A light sensor tells a lifting tool whether a reel is in front of it. It rides on the tilting lever behind the tool, and this part holds it there.

- The lever is two steel cheeks, 38 mm apart inside. At this place their lower edges are 23 mm above the sensor's axis.
- The sensor has an M12 × 1 barrel, weighs 45 g, points at right angles to the part and is fixed with one lock nut, 19 mm across.
- It must look past the edge of the tool plate, so its axis stays below the cheeks.
- The lever swings through 90° all day, and reels may brush the sensor.
- Needed: 20 a year.

The gap between the cheeks suggests the shape: a flat tongue that slips between them and is welded to both. A tongue of exactly 38 has no play in a gap of 38: cut a tenth over, it jams. So this one is 37.5 wide; the welds easily bridge the 0.25 mm this leaves on each side. It is S355 like the lever, laser-cut, then drilled and tapped.

It reaches 45 mm up from the sensor's axis. The cheeks begin at 23, so 22 mm on each side is left for welding, far more than a 45 g sensor needs but right for the odd knock from a reel. Below the axis it ends after 15 mm, which leaves 9 mm under the thread and backs the whole lock nut. The two lower corners are rounded to 8 mm, since they hang free near the reel.

At 6 mm thick the tongue gives the fine M12 × 1 six full threads, so the sensor can be screwed to its distance and locked with its single nut.

CAD program (CadQuery, mm):

```python
"""Sensor lug."""

import cadquery as cq

LEVER_GAP = 38
SENSOR_LUG_W, SENSOR_LUG_T = LEVER_GAP - 0.5, 6  # slips between the cheeks, with 0.25 on each side for the welds to bridge

result = (
    cq.Workplane("XY")
    .center(0, 15)
    .rect(SENSOR_LUG_W, 60)
    .extrude(SENSOR_LUG_T)
    .edges("|Z and <Y")
    .fillet(8)
    .faces(">Z")
    .workplane(origin=(0, 0, 0))
    .hole(12)  # M12 x 1
)
```
